Dust and splashes must stay out of a drone's electronics bay, where a removable cover meets the body. The seal between them is needed 1,500 times a year.

- The body's outline has corners at (±168, ±33), (±133, ±64), (±114, ±128) and (±53, ±163.2) mm.
- The body's wall ends in a flat land, from 0.45 to 2.75 mm inside that outline. Behind it are open pockets, and ribs that stand 1 mm higher from 4.0 mm inward.
- The cover's edge is 2.2 mm wide, measured inward from the outline. Screw posts stop it 2.0 mm above the land.
- A 3 mm antenna lead crosses under the seal in a notch, flush with the land.
- The cover comes off for service many times, and the seal must stay on the body.
- The six cover screws are M3, in inserts melted into plastic, so the seal must press back only lightly.

The gap is fixed at 2.0 mm and the screws are small, which calls for something soft. Sponge 3 mm thick is squeezed by a third. It follows small steps, such as the lead in its notch, without lifting the cover.

I cut it as one closed ring, so there is no joint to leak. Die cutting suits a flat shape with straight sides. The ring runs from 0.4 to 3.6 mm inside the outline, 3.2 mm wide. That leaves 0.4 mm to the ribs' steps for placing it by hand. About 2.3 mm of the width sticks to the land, and the inner 0.85 mm overhangs the pockets. The cover's edge presses on the outer 1.8 mm, all of it over the land.

The part in OpenSCAD (millimetres):

```openscad
// Gasket. Sponge, squeezed by a third between the body's rim and the canopy

$fn = 96;

BODY_R = 168;
BODY_QUARTER = [[BODY_R, 33], [133, 64], [114, 128], [53, 163.2]];
GASKET_T = 3;
GASKET_EDGES = [0.4, 3.6];
eps = 0.01;

function reversed(points) = [for (i = [len(points) - 1 : -1 : 0]) points[i]];

// An anticlockwise outline from its +x half.
function both_sides(half) = concat(half, [for (p = reversed(half)) [-p.x, p.y]]);

OUTLINE = both_sides(concat([for (p = reversed(BODY_QUARTER)) [p.x, -p.y]], BODY_QUARTER));

// The outline with every side moved inward.
module inset(by) {
    offset(delta = -by) polygon(OUTLINE);
}

module gasket() {
    difference() {
        linear_extrude(GASKET_T) inset(GASKET_EDGES[0]);
        translate([0, 0, -eps])
            linear_extrude(GASKET_T + 2 * eps) inset(GASKET_EDGES[1]);
    }
}

gasket();
```
